Propane leaves a brass distributor through this connection and enters a removable needle valve above it. Below, it stands in a flat-bottomed port 11 mm in diameter and 6 mm deep; above, the valve's 90-degree male cone, 6.5 mm across its tip, enters 1.5 mm into its mouth and is drawn down by an M14 x 1 left-handed nut whose skirt hangs 8 mm below that mouth and must clear the distributor. Working pressure is 0.5 bar and test pressure 10 bar, the lower joint is never opened, and production is 3,000 a year.

The lower joint is permanent and the upper one is not, so the nipple is brazed below and threaded above. Free-cutting brass C360 suits both, and the whole piece is turned from bar.

The neck is 10.9 mm in diameter, leaving 0.05 mm all round for silver braze in the 11 mm port. At 10 bar the gas pushes with about 71 N on the 9.5 mm mouth. The 6 mm deep joint has 205 mm², so it is hardly loaded.

The mouth is a 90-degree countersink running down to a 4.5 mm bore and matches the valve's cone, so metal seals on metal. The M14 x 1 thread is left-handed and 10 mm long. At 19 mm overall, the nipple keeps the nut's skirt 5 mm above the distributor.

The model, in CadQuery:

```python
"""Fuel outlet nipple."""

import cadquery as cq

BRAZE_GAP = 0.1
OUTLET = (14, 1)
THREAD_L = 10
CONE_R = 4.75
GAS_BORE = 4.5
OUTLET_L, PORT_D = 19, 11


def turned(profile):
    """A profile of (radius, z) revolved about z."""
    return cq.Workplane("XZ").polyline(profile).close().revolve(360, (0, 0, 0), (0, 1, 0))


def male_end(size, neck_d, z1, length=THREAD_L):
    """A threaded end that finishes at z1, rising from its neck."""
    r = size[0] / 2
    return [(neck_d / 2, z1 - length), (r, z1 - length), (r, z1 - 0.7), (r - 0.7, z1)]


def cone_mouth(bore, z):
    return [(CONE_R, z), (bore / 2, z - CONE_R + bore / 2)]


def nipple_profile(size, socket_d, length):
    neck = socket_d - BRAZE_GAP
    return [
        (GAS_BORE / 2, -length),
        (neck / 2 - 0.35, -length),
        (neck / 2, 0.35 - length),
        *male_end(size, neck, 0),
        *cone_mouth(GAS_BORE, 0),
    ]


profile = nipple_profile(OUTLET, PORT_D, OUTLET_L)

result = turned(profile)
```
